A crank drives this rod, which swings about an elbow pin and moves a toy's leg beam at its far end.

Coordinates in mm from the elbow axis: X toward the knee, Y square to it, Z outward from the toy.
- Elbow: 3 mm steel pin at (0, 0), free from Z = -0.1 to 4.3.
- Knee: 3 mm steel pin at (20.5, 0), free from Z = 2.5 to 7.9.
- Crank: 4.6 mm moulded pin at (-13.35, -5.67), free from Z = 0.3 to 4.0.

The legs stand far out to the side, so tilt at the pins must be small. A child's press on the toy bends the rod in its plane with up to 190 N mm at the elbow. The crank turns at up to 174 rpm, both ways. Indoors, greased once. The moving parts are on show and should be clear. We need 200,000 a year.

Three parallel pins at two levels decide the form: a bent lever with a step in it. I mould it in clear PC, with a parting line that follows the step.

The upper arm, 3.4 x 2.6 mm, jogs 3.65 mm outward between 6 and 12.5 mm from the elbow, on 6 mm radii. The lower arm is straight, 3.2 x 2.2 mm, and stands 23° off the upper one's line.

Each eye fills its gap but for the end play: 4.2 mm at the elbow, 5.3 mm at the knee and 3.3 mm at the crank. The steel pins run in 3.08 mm bores, because length and small play together limit the tilt. The crank bore is 4.72 mm, as a moulded pin varies more.

At the edge of the elbow eye about 150 N mm remains in the lower arm and 160 in the upper. The lower arm's 2.9 mm³ then sees about 51 MPa and the upper arm's 4.0 mm³ about 40 MPa. The lower arm is the one to test.

The part in CadQuery (millimetres):

```python
"""Left inner rod. Z counts from the toy's middle plane: the brief's Z = 0 is Z = 13.4 here."""

import math
import cadquery as cq

DRAFT = math.tan(math.radians(1))
PLAY = 0.2  # between mouldings that slide or only pass each other
POST_PLAY, PIN_PLAY, END_PLAY = 0.12, 0.08, 0.1  # of the legs' greased pivots: on moulded posts and journals, on steel, and between their eyes
LEAD, PIN_LEAD = 0.2, 0.15  # lead-in of bores, and of the close pivots
KNEE_ARM, JOG, JOG_R = 20.5, (6, 12.5), 6
CRANK_ARM = 14.5
ROD_BEND = 23
EYE_D = 5.9
BIG_END_D = 6.8
COLLAR_H = 0.22
UPPER_ARM = (3.4, 2.6)
LOWER_ARM = (3.2, 2.2)
BAR_EDGE = 0.5
PIN_D = 3
PIN_JOURNAL = 5.4
PIN_HEAD_H = 0.6
CRANK_PIN_D = 4.6
TIE_X, ROD_X = (11.7, 13.3), (13.9, 17.2)
PIN_SEAT = TIE_X[0] + PIN_HEAD_H
ELBOW_X = (TIE_X[1] + END_PLAY, PIN_SEAT + PIN_JOURNAL - END_PLAY)
KNEE_X = (15.9, 15.9 + PIN_JOURNAL - END_PLAY)


def both_sides(half):
    """An outline from its right half."""
    return [*half, *((-x, y) for x, y in reversed(half))]


def turned(profile, at):
    """A profile of (radius, height), revolved about a vertical axis."""
    return (
        cq.Workplane("XZ", origin=(*at, 0))
        .polyline(profile)
        .close()
        .revolve(360, (0, 0, 0), (0, 1, 0))
    )


def barrel(at, d, z0, z1, widest, edge):
    """A round that is drafted both ways from the parting, with both ends chamfered."""
    low, high = d / 2 - DRAFT * (widest - z0), d / 2 - DRAFT * (z1 - widest)
    return turned([(0, z0), (low - edge, z0), (low, z0 + edge), (d / 2, widest), (high, z1 - edge), (high - edge, z1), (0, z1)], at)


def collared(at, d, span, level, section):
    """A link's eye: a barrel with a raised collar, a little wider than its bar is thick."""
    reach = section[1] / 2 + PLAY
    return barrel(at, d - 2 * COLLAR_H, *span, level, PLAY).union(
        barrel(at, d, level - reach, level + reach, level, 0.12)
    )


def bore(at, d, mouth, end, lead):
    """A hole's tool, with a lead-in at its mouth."""
    return turned([(0, mouth), (d / 2 + lead, mouth), (d / 2, mouth + lead), (d / 2, end), (0, end)], at)


def arm(line, section):
    """A flat bar with chamfered edges along a level or jogged line; its flanks are drafted from that line."""
    w, h = section[0] / 2, section[1] / 2
    flank = [(w - BAR_EDGE, -h), (w - 3 * DRAFT * h, BAR_EDGE - h), (w, 0), (w - 3 * DRAFT * h, h - BAR_EDGE), (w - BAR_EDGE, h)]
    way = line.tangentAt(0)
    start = cq.Plane(line.startPoint(), cq.Vector(0, 0, 1).cross(way), way)
    return cq.Workplane(start).polyline(both_sides(flank)).close().sweep(line)


def middle(span):
    return (span[0] + span[1]) / 2


# The upper arm's middle line swings from the elbow's layer out to the knee's
low, high = middle(ROD_X), KNEE_X[1] - UPPER_ARM[1] / 2 - 0.7
jog = cq.Wire.makePolygon(
    [cq.Vector(0, 0, low), cq.Vector(JOG[0], 0, low), cq.Vector(JOG[1], 0, high), cq.Vector(KNEE_ARM, 0, high)]
).fillet(JOG_R)

bend = math.radians(ROD_BEND)
elbow, knee = (0, 0), (KNEE_ARM, 0)
big_end = (-CRANK_ARM * math.cos(bend), -CRANK_ARM * math.sin(bend))
lower_line = cq.Edge.makeLine(cq.Vector(*big_end, low), cq.Vector(0, 0, low))

rod = (
    arm(lower_line, LOWER_ARM)
    .union(arm(jog, UPPER_ARM))
    .union(collared(elbow, EYE_D, ELBOW_X, low, UPPER_ARM))
    .union(collared(knee, EYE_D, KNEE_X, high, UPPER_ARM))
    .union(collared(big_end, BIG_END_D, ROD_X, low, LOWER_ARM))
)

# Long, close bores, since play here lets the feet droop
rod = rod.cut(bore(elbow, PIN_D + PIN_PLAY, *ELBOW_X, PIN_LEAD))
rod = rod.cut(bore(knee, PIN_D + PIN_PLAY, *KNEE_X, PIN_LEAD))
rod = rod.cut(bore(big_end, CRANK_PIN_D + POST_PLAY, *ROD_X, LEAD))

result = rod
```
